Design the holder for one end of a lithium pack that lies crosswise on a robot car's flat floor. An identical holder faces it at the other end.
- Two M3 screws come up through the floor, 54 apart. The opposite pair is 112 away.
- Packs vary from 37 × 119 to 40 × 122, 25 thick, 220 g, and stand on 2 of foam.
- Soft foam lines the holder, and needs at least 2 left between pack and wall with the largest pack.
- A strap, 20 wide, holds the pack down. Its near edge is 14 inboard of the screw line.
- To change the pack, it is lifted over the holder and slid out endways, with 21 free above it.
- In a crash the car stops at about 83 m/s², across the pack's length.
- 120 a year.

The largest pack plus 2 mm of foam all round sets the pocket: 44 wide, with 126 between the two end walls. The holder is a U of 2.4 mm walls whose cheeks run 13.6 along the pack and stop short of the strap.

The strap holds the pack down, so the cradle only has to stop it sliding. In a crash that is 0.22 × 83 = 18 N, or 9 N an end, pushing on one cheek. I put the screw bosses, 9 across, on the cheeks themselves, so this force goes straight into the floor. Walls 10 high are enough, and the pack has to rise only 8 mm to clear them.

It is printed in PETG standing on its seat, with no overhangs. Heat-set inserts go into the 4 mm holes from below. A 0.8 chamfer round the pocket's mouth leads the foam in.

The model, in FreeCAD:

```python
"""Battery cradle. Holds one end of the battery, whose end face is y = 0."""

import FreeCAD as App
import Part
from FreeCAD import Vector

SIDES = (-1, 1)
BATTERY = (38, 120, 25)
CRADLE_WALL, CRADLE_H, CRADLE_CHEEK, CRADLE_BOSS_D, CRADLE_SCREW_X, CRADLE_SCREW_Y = 2.4, 10, 16, 9, 27, -4
CRADLE_GAP = 3
INSERT_D = 4

width = BATTERY[0] + 2 * CRADLE_GAP
bosses = [Vector(side * CRADLE_SCREW_X, CRADLE_SCREW_Y, 0) for side in SIDES]

back = CRADLE_GAP + CRADLE_WALL
cradle = Part.makeBox(width + 2 * CRADLE_WALL, CRADLE_CHEEK, CRADLE_H,
                      Vector(-width / 2 - CRADLE_WALL, back - CRADLE_CHEEK, 0))
corners = [e for e in cradle.Edges
           if abs(e.CenterOfMass.z - CRADLE_H / 2) < 0.1 and e.CenterOfMass.y > CRADLE_GAP]
cradle = cradle.makeFillet(CRADLE_WALL, corners)

cradle = cradle.fuse([Part.makeCylinder(CRADLE_BOSS_D / 2, CRADLE_H, p) for p in bosses])
inserts = [Part.makeCylinder(INSERT_D / 2, CRADLE_H + 2, p - Vector(0, 0, 1)) for p in bosses]
pocket = Part.makeBox(width, CRADLE_CHEEK, 2 * CRADLE_H,
                      Vector(-width / 2, CRADLE_GAP - CRADLE_CHEEK, -1))
cradle = cradle.cut(inserts + [pocket]).removeSplitter()

mouth = [e for e in cradle.Edges
         if abs(e.CenterOfMass.z - CRADLE_H) < 0.01
         and isinstance(e.Curve, (Part.Line, Part.LineSegment))
         and abs(e.CenterOfMass.x) < width / 2 + 0.1
         and back - CRADLE_CHEEK + 0.1 < e.CenterOfMass.y < CRADLE_GAP + 0.1]
cradle = cradle.makeChamfer(CRADLE_WALL / 3, mouth)

result = cradle
Part.show(result)
```
